- In an ironworker's trip gear, the pedal's wire draws this lever down, and its pawl takes the trip lever along. 200 a year.
- Positions count from the lever's pivot, seen from the front. The pivot is a 22 mm journal with 16.3 mm between the trip lever and a bolt head.
- Wire: 2.5 mm, upright, 85 left, its nipple on top of the lever. A 12.5 mm spring pushes up there, ending 17 below the pivot.
- Rest: a 12 mm dowel 50 left, 26 up.
- Pawl, in front of the lever: it turns on a 12 mm dowel 115 left, 79 up. A second one, 93 left, 92 up, stops it.
- Trip lock: an 8 mm pin enters from behind, 110 left, level with the pivot.
- Swing: 9° down. The springs make the wire pull 90 + 140 = 230 N.
- The clutch pin's head sweeps a 124 mm radius about an axis 275 left, 115 up.
- Dust and grease get in.

Wire, pawl and lock all act on one swinging piece, so I make it a single flat lever. It is C45, milled from a plasma-cut blank, with the holes for pivot and dowels reamed.

- **Thickness:** 15.88 mm leaves 0.2 mm of play on each side in the 16.3 mm gap.
- **Arm:** it is 40 mm deep, so its top edge lies 20 mm above the pivot and meets the rest dowel.
- **Neck and head:** a 30 mm neck rises to a 54 mm wide head, which holds both pawl dowels. The left edge stays 147 mm from the clutch's axis, 23 mm outside the sweep when the lever is at rest.
- **Wire hole:** it is 4 mm at the top, under the nipple, but 9 mm over the lower 15 mm. There the wire can lean as the lever swings. It stays upright to within 2°, so at full swing it leans at least 7° in the hole. With the nipple on the arm's top edge, that would be 4.5 mm at the spring seat, 37 mm under the nipple, where the hole leaves only (9 − 2.5) / 2 = 3.25 mm, and the wire would rub on the edge. So I sink the nipple 22 mm into the top. The head stands over the place, so no drill gets at it from above: the nipple sits in a flat-bottomed slot, 16 mm wide and milled through from front to back with a 6 mm cutter, which also leaves its clamping screw in reach. Then the wire leans at most 9 + 2 = 11° in the hole, needs 15 × tan 11° = 2.9 mm and clears. The 4 mm hole is only 3 mm long, where the wire needs 0.6 mm and has 0.75 mm. Under the slot 18 mm of the arm's depth are left. The pawl, 30 mm further out, bends them with at most 140 × 30 = 4200 N mm, which is about 16 N/mm² beside the 9 mm hole and little for C45. The trip lock bends them far more: if someone stands on the pedal with 800 N while the pin is in, the pedal's leverage of up to 3.5 makes the wire pull 2800 N. The pin, 25 mm further out than the wire, then holds 2800 × 85 / 110 = 2160 N, and 2160 × 25 = 54 000 N mm give about 210 N/mm². C45 yields only above 300 N/mm², so the arm holds. The nipple sits 22 mm lower than the brief has it, so it must be clamped that much lower on the wire.
- **Spring seat:** 13 mm across and 3 mm deep, round the wire's hole.
- **Lock hole:** 8.5 mm, so the 8 mm pin drops in easily.

The model, in FreeCAD:

```python
"""Pull lever, drawn lying on its back: seen from the front, x runs to the right and y up, and z = 0 is the back face.

The pivot is at (275, 955), not at the origin. UP in the code points to the lever's front, REAR to its top.
"""

import FreeCAD as App
import Part
from FreeCAD import Vector

T16 = 15.88
DOWEL_GRIP = 0.02
LEVER_PIVOT = (275, 955)
LEVER_W = 40
LEVER_Z = (LEVER_PIVOT[1] - LEVER_W / 2, LEVER_PIVOT[1] + LEVER_W / 2)
PAWL_PIVOT = (160, 1034)
PAWL_ARM = (42, 14)
PIVOT_D = 22
STOP_DOWEL_D = 12
WIRE_HOLE_D = 4
SPRING_SEAT = (13, 3)
WIRE_ROOM = (9, 15)
NIPPLE_SLOT = (16, 22, 3)  # across, deep, corner radius
PAWL_STOP = (182, PAWL_PIVOT[1] + (PAWL_ARM[1] + STOP_DOWEL_D) / 2)
PULL_OUTLINE = [(144, LEVER_Z[0], 20), *[(LEVER_PIVOT[0], z) for z in LEVER_Z], (174, LEVER_Z[1], 8), (174, 1015, 10), (198, 1035, 10), (198, 1063, 15), (144, 1063, 25)]
WIRE_X = 190
LOCK_AT = (165, LEVER_PIVOT[1])
LOCK_HOLE_D = 8.5
UP = Vector(0, 0, 1)
REAR = Vector(0, 1, 0)


def drill(shape, mouths, way, diameter, depth):
    for mouth in mouths:
        shape = shape.cut(Part.makeCylinder(diameter / 2, depth, mouth, way))
    return shape


def holes(shape, points, diameter, z0, z1):
    return drill(shape, [Vector(x, y, z0) for x, y in points], UP, diameter, z1 - z0)


# The outline runs from the top of the round pivot end to its bottom
corners = [Vector(p[0], p[1], 0) for p in PULL_OUTLINE[2:] + PULL_OUTLINE[:2]]
pivot_end = Part.Arc(corners[-1], Vector(LEVER_PIVOT[0] + LEVER_W / 2, LEVER_PIVOT[1], 0), corners[0])
profile = Part.Wire(Part.makePolygon(corners).Edges + [pivot_end.toShape()])
lever = Part.Face(profile).extrude(UP * T16)

for x, y, radius in (p for p in PULL_OUTLINE if len(p) == 3):
    middle = Vector(x, y, T16 / 2)
    lever = lever.makeFillet(radius, [e for e in lever.Edges if e.CenterOfMass.distanceToPoint(middle) < 0.01])

# The slot that sinks the wire's nipple; it is cut from the floor up into the free room under the head
width, depth, radius = NIPPLE_SLOT
floor = LEVER_Z[1] - depth
slot = Part.makeBox(width, 2 * depth, T16, Vector(WIRE_X - width / 2, floor, 0))
slot = slot.makeFillet(radius, [e for e in slot.Edges if abs(e.CenterOfMass.y - floor) < 0.01 and abs(e.CenterOfMass.z - T16 / 2) < 0.01])
lever = lever.cut(slot)

lever = holes(lever, [LEVER_PIVOT], PIVOT_D, 0, T16)
lever = holes(lever, [PAWL_PIVOT, PAWL_STOP], STOP_DOWEL_D - DOWEL_GRIP, 0, T16)
lever = holes(lever, [LOCK_AT], LOCK_HOLE_D, 0, T16)
for sizes in ((WIRE_HOLE_D, LEVER_W), WIRE_ROOM, SPRING_SEAT):
    lever = drill(lever, [Vector(WIRE_X, LEVER_Z[0], T16 / 2)], REAR, *sizes)

result = lever.removeSplitter()
Part.show(result)
```
